A prosthetic arm for a child of about four needs the skin of its passive left hand. It should look like a relaxed hand with slightly curled fingers, and survive play, washing and -5 to 50 °C.

Inside is a foam hand, poured to your inner shape, with bendable wires in the fingers. At the wrist sits a hard round base of 34 mm. The forearm begins 29 mm behind the middle of the wrist. It is 38 mm in diameter there and grows to 42, or up to 52 if the clinic has shortened it. Your cuff must cover at least 50 mm of it, and roll back so that the hand can be screwed on.

Pulling loads go through the base, not through you. You have to be stretched on, and can be replaced when worn. The number is 800 a year.

Gloves of this kind fail by tearing, mostly between the fingers, so I want control over the wall. Silicone pressed between two mould halves and a hand-shaped core gives that. The wall is 1.1 mm in cuff and fingers, soft enough for the fingers to bend, and 1.3 over the palm. The core is relieved by another 0.7 round each web.

Silicone also washes well, stays supple in the cold, and stretches enough for a palm about 49 mm wide to be peeled off through a 37 mm wrist.

The cuff ends 96 mm behind the wrist's middle, so it covers 67 mm of forearm. It widens to 55 mm, to follow the forearm as that grows.

Raised nails and shallow creases over the joints make it read as a hand. The cost of two halves is a flash line all round, trimmed and buffed by hand.

The part in CadQuery (millimetres):

```python
"""Hand cover."""

import math
import cadquery as cq

CUFF_END, CUFF_SLANT = 96, 0.04
SKIN = 1.1  # the cover's wall in the cuff and the fingers
HAND_EXTRA, HAND_EXTRA_X, HAND_EXTRA_RUN = 0.2, (5, -40), 12  # it is thicker by this between wrist and knuckles
WEB_RELIEF, WEB_REACH = 0.7, 8  # the core is relieved round each web, where a glove starts to tear: 1.25 to 2.4 of wall
NAIL_RISE, CREASE_DEPTH, CREASE_W = 0.4, 0.25, 0.5
HAND_ROWS = [
    (112, -20, 20, -20, 20, 2),
    (100, -25, 25.5, -25, 24.5, 2),
    (88, -27.5, 27.7, -27.3, 26.5, 2),
    (68, -25.8, 25.8, -25.4, 25, 2),
    (44, -22.5, 22.5, -22.4, 22, 2),
    (22, -19.4, 19.3, -19.4, 19.4, 2),
    (5, -18.5, 18.5, -18.2, 18, 2),
    (-8, -19.3, 19.5, -18, 15.8, 2.1),
    (-18, -21.7, 23.5, -17, 13.7, 2.3),
    (-28, -23.3, 26, -13.5, 12, 2.5)]
HAND_ANGLES = (0, 22, 41, 53, 63, 73, 82, 91, 100, 110, 120, 131, 147, 172, 208, 238, 250, 259, 267, 274, 282, 290, 299, 309, 321, 338)  # of the skin's lines round each row
DIGITS = {
    "little": [(-37.5, -17.8, -1.5, 5.8, 7.8), (-46, -19.2, -3, 4.9, 5.8), (-54, -20, -5.5, 4.8, 4.9), (-58.5, -20.6, -8.5, 4.4, 4.5),
               (-62.5, -21.4, -12, 4.2, 4.2), (-66.5, -22.1, -16.5, 4, 3.8), (-69, -22.7, -20.5, 0, 0)],
    "ring": [(-40, -7.1, 1.5, 5.6, 8.5), (-50.5, -8, 0.5, 5.1, 6.2), (-61.5, -9.3, -3.5, 5, 5.2), (-68.5, -10.1, -7.5, 4.7, 4.7),
             (-74.5, -11, -13, 4.5, 4.4), (-78, -11.9, -20.5, 4.2, 3.9), (-79.5, -12.3, -25, 0, 0)],
    "middle": [(-41.5, 3.9, 2.5, 5.8, 8.8), (-54.5, 3.1, 1.5, 5.3, 6.5), (-68.5, 2.9, -3, 5.5, 5.6), (-75.5, 2.8, -7.5, 5.2, 5.1),
               (-80.5, 2.4, -13.5, 5.2, 4.8), (-84.5, 1.9, -21.5, 4.8, 4.2), (-86, 1.6, -26.5, 0, 0)],
    "index": [(-41, 16.1, 1.7, 6.8, 7.7), (-54.5, 15.8, 0, 5.9, 6.5), (-67, 16.3, -4, 5.7, 5.7), (-73.5, 16, -8, 5.4, 5.2),
              (-78, 15.9, -13, 5.3, 4.9), (-81, 15.4, -20, 4.8, 4.3), (-82.5, 15, -25, 0, 0)],
    "thumb": [(-24, 20, -11, 0, 0), (-37, 22.7, -14.6, 6.6, 6.6), (-44, 22.8, -16, 5.9, 5.9), (-51, 23.5, -16.5, 5.9, 5.7),
              (-57.5, 23.4, -17, 5.2, 5), (-64, 24, -17.5, 4.6, 4.3), (-69, 24.6, -18, 0, 0)]}
THUMB_WEB, THUMB_KNUCKLE, KNUCKLE_VALLEY = 4, (-1.5, 2.6, 1.3), 0.6
THENAR = (0, 0, 0, 0.45, 0.12, 0.1, 0.05, 0.2)  # how far the palm's skin is drawn toward the thumb


def digit_frames(rows):
    """A plane at each row of a finger: Z toward the tip, Y toward its back."""
    frames = []
    for k, row in enumerate(rows[:-1]):
        ahead = cq.Vector(rows[k + 1][:3]) - cq.Vector(rows[max(k - 1, 0)][:3])
        frames.append(cq.Plane(row[:3], cq.Vector(0, 0, 1).cross(ahead), ahead))
    return frames


def digit_rings(rows):
    return [[frame.toWorldCoords((row[3] * math.cos(k * math.pi / 4), row[4] * math.sin(k * math.pi / 4), 0)) for k in range(8)] for frame, row in zip(digit_frames(rows), rows)]


def hand_net():
    """Points on the hand's skin and the four-sided fields between them: rings along cuff and palm, which branch into the digits."""
    points, fields = [], []

    def ring(new):
        points.extend(new)
        return list(range(len(points) - len(new), len(points)))

    def band(a, b, leave_open=()):
        fields.extend((a[j - 1], b[j - 1], b[j], a[j]) for j in range(len(a)) if j not in leave_open)

    def close(last, tip):
        end, = ring([cq.Vector(tip)])
        fields.extend((last[j - 2], end, last[j], last[j - 1]) for j in range(0, len(last), 2))

    def digit(root, rings, tip):
        for next_ring in map(ring, rings):
            band(root, next_ring)
            root = next_ring
        close(root, tip[:3])

    palm = []
    for x, y0, y1, z0, z1, n in HAND_ROWS:
        ways = [(math.cos(math.radians(a)), math.sin(math.radians(a))) for a in HAND_ANGLES]
        ways = [(c / (r := (abs(c) ** n + abs(s) ** n) ** (1 / n)), s / r) for c, s in ways]
        palm.append(ring([cq.Vector(x, (y0 + y1 - (y1 - y0) * c) / 2, (z0 + z1 + (z1 - z0) * s) / 2) for c, s in ways]))
    *fingers, thumb = [digit_rings(rows) for rows in DIGITS.values()]
    for a, b in zip(fingers, fingers[1:]):
        for j, k, crest in ((3, 1, 2), (5, 7, 6)):  # a shallow valley between two knuckles
            dip = cq.Vector(0, 0, KNUCKLE_VALLEY if crest == 6 else -KNUCKLE_VALLEY)
            a[0][j], b[0][k] = ((p[0][crest] * 2 + q[0][crest]) / 3 + dip for p, q in ((a, b), (b, a)))
        for j, k in ((3, 1), (4, 0), (5, 7)):  # a web ends square between its fingers
            a[1][j].x = b[1][k].x = (a[1][j].x + b[1][k].x) / 2
    for rings in list(zip(*fingers))[:2]:
        palm.append(ring([rings[0][0], *(p for r in rings for p in r[1:4]), rings[-1][4], *(p for r in rings[::-1] for p in r[5:])]))
    wrist = len(HAND_ROWS) - 3
    for k, (a, b) in enumerate(zip(palm, palm[1:])):
        band(a, b, (14, 15) if k in (wrist, wrist + 1) else ())
    web = palm[-1]
    flanks = [web[0], *ring([p for a, b in zip(fingers, fingers[1:]) for p in (a[1][4], b[1][0])]), web[13]]
    roots = [[flanks[2 * i], *web[3 * i + 1:3 * i + 4], flanks[2 * i + 1], *web[23 - 3 * i:26 - 3 * i]] for i in range(4)]
    for a, b in zip(roots, roots[1:]):
        fields.extend(((a[3], a[4], b[0], b[1]), (a[4], a[5], b[7], b[0])))
    for root, finger, rows in zip(roots, fingers, DIGITS.values()):
        digit(root, [[p + (q - p) * 0.25 for p, q in zip(finger[1], finger[2])], *finger[2:]], rows[-1])
    a, b, c = palm[wrist:wrist + 3]
    root = [c[15], c[14], c[13], b[13], a[13], a[14], a[15], b[15]]
    for v, toward, share in zip(root, thumb[1], THENAR):
        points[v] = points[v] + (toward - points[v]) * share
    points[b[13]] = points[b[13]] + cq.Vector(THUMB_KNUCKLE)
    for j in (13, 14, 15):  # the web between thumb and index finger
        points[c[j]] = (points[palm[-2][j]] + thumb[1][15 - j]) / 2 + cq.Vector(THUMB_WEB, 0, 0)
    digit(root, thumb[1:], DIGITS["thumb"][-1])
    close(palm[0][::-1], (HAND_ROWS[0][0] + 15, 0, 0))  # beyond the cuff's trimmed edge
    return points, fields


HAND_POINTS, HAND_FIELDS = hand_net()


def skin_patches(net):
    """The 4 x 4 poles of one smooth patch for each field of a control net."""
    fields = HAND_FIELDS
    around = {}
    for f in fields:
        for k in range(4):
            around.setdefault(f[k], []).append((f, k))
    inner = {(f, k): (net[v] * len(meeting) + (net[f[k - 1]] + net[f[k - 3]]) * 2 + net[f[k - 2]]) / (len(meeting) + 5) for v, meeting in around.items() for f, k in meeting}

    def pole(v, toward=None):
        near = [inner[f, k] for f, k in around[v] if toward in (None, f[k - 1], f[k - 3])]
        return sum(near[1:], near[0]) / len(near)

    return {f: [[pole(a), pole(a, d), pole(d, a), pole(d)], [pole(a, b), inner[f, 0], inner[f, 3], pole(d, c)],
                [pole(b, a), inner[f, 1], inner[f, 2], pole(c, d)], [pole(b), pole(b, c), pole(c, b), pole(c)]] for f in fields for a, b, c, d in [f]}


def skin_corners(net):
    """Where the skin of a control net passes each of its points, and its outward normal there."""
    places, normals = {}, {}
    for field, p in skin_patches(net).items():
        for v, (i, j, di, dj) in zip(field, ((0, 0, 1, 1), (3, 0, -1, 1), (3, 3, -1, -1), (0, 3, 1, -1))):
            places[v] = p[i][j]
            normals[v] = normals.get(v, cq.Vector()) + (p[i][j + dj] - p[i][j]).cross(p[i + di][j] - p[i][j]).normalized() * (di * dj)
    return places, {v: n.normalized() for v, n in normals.items()}


def lining_point(place, normal):
    """The point of the cover's inside that lies under a point of its skin."""
    *fingers, thumb = ([cq.Vector(row[:3]) for row in rows] for rows in DIGITS.values())
    webs = [*((a[1] + b[1]) / 2 for a, b in zip(fingers, fingers[1:])), (fingers[-1][0] + thumb[1]) / 2 + cq.Vector(THUMB_WEB, 0, 0)]
    start, end = HAND_EXTRA_X
    hand, web = (min(max(share, 0), 1) for share in (min(start - place.x, place.x - end) / HAND_EXTRA_RUN, 2 - 2 * min((place - w).Length for w in webs) / WEB_REACH))
    return place - normal * (SKIN + HAND_EXTRA * hand + WEB_RELIEF * web) + cq.Vector(WEB_RELIEF * web, 0, 0)


def skin_net(inset):
    """The control net of the hand's outer skin, or of the one that lies inset inside it; an inset of SKIN gives the cover's inside."""
    net = skin_net(0) if inset else HAND_POINTS
    wanted = dict(enumerate(net))
    if inset:
        places, normals = skin_corners(net)
        wanted = {v: lining_point(p, normals[v]) if inset == SKIN else p - normals[v] * inset for v, p in places.items()}
    for _ in range(4 if inset else 1):
        places, _ = skin_corners(net)
        net = [p + wanted[v] - places[v] if v in places else p for v, p in enumerate(net)]
    return net


def patch_face(poles):
    """The bicubic face with these 4 x 4 poles."""
    face = cq.Face.makePlane(1, 1).transformGeometry(cq.Matrix())  # a flat spline face, to be bent
    surface = face._geomAdaptor()
    surface.IncreaseDegree(3, 3)
    for i, row in enumerate(poles, 1):
        for j, pole in enumerate(row, 1):
            surface.SetPole(i, j, pole.toPnt())
    return face.trim(surface.UKnot(1), surface.UKnot(2), surface.VKnot(1), surface.VKnot(2))


def hand_form(inset=0, end=CUFF_END):
    """Hand and cuff as one smooth solid, from the fingertips to x = end."""
    skin = cq.Shell.makeShell([patch_face(p) for p in skin_patches(skin_net(inset)).values()])
    cuff_edge = cq.Face.makePlane(200, 200, (end, 0, 0), (1, -CUFF_SLANT * (end >= CUFF_END), 0))
    return cq.Workplane(obj=cq.Solid.makeSolid(skin).split(cuff_edge)).solids("<X")


def hand_outside():
    """The hand's outer form, with nails and the creases over the finger joints."""
    nails = cq.Workplane()
    for rows in DIGITS.values():
        pad, wide = digit_frames(rows)[-1], rows[-2][3]
        plane = cq.Plane(pad.toWorldCoords((0, 1.2, -0.3 * wide)), pad.zDir, pad.yDir)
        outline = cq.Sketch().rect(1.8 * wide, 1.3 * wide).vertices().fillet(0.5 * wide)
        nails = nails.union(cq.Workplane(plane).placeSketch(outline).extrude(5))
    nails = nails.intersect(hand_form(-NAIL_RISE))

    creases = cq.Workplane()
    for name, rows in DIGITS.items():
        frames = digit_frames(rows)
        for k, offsets in ((3, (-0.9, 0.9)),) if name == "thumb" else ((2, (-2.3, -0.6, 1.2)), (4, (-2.4,))):
            frame, wide = frames[k], rows[k][3]
            plane = cq.Plane(frame.toWorldCoords((0, 2, 0)), frame.zDir, frame.yDir)
            for along in offsets:
                creases = creases.union(
                    cq.Workplane(plane)
                    .center(along, 0)
                    .rect(CREASE_W, wide * (1.2 - 0.15 * abs(along)))
                    .extrude(5)
                )
    creases = creases.cut(hand_form(CREASE_DEPTH))

    return hand_form().union(nails).cut(creases)


cover = hand_outside().cut(hand_form(SKIN, CUFF_END + 1))

result = cover
```
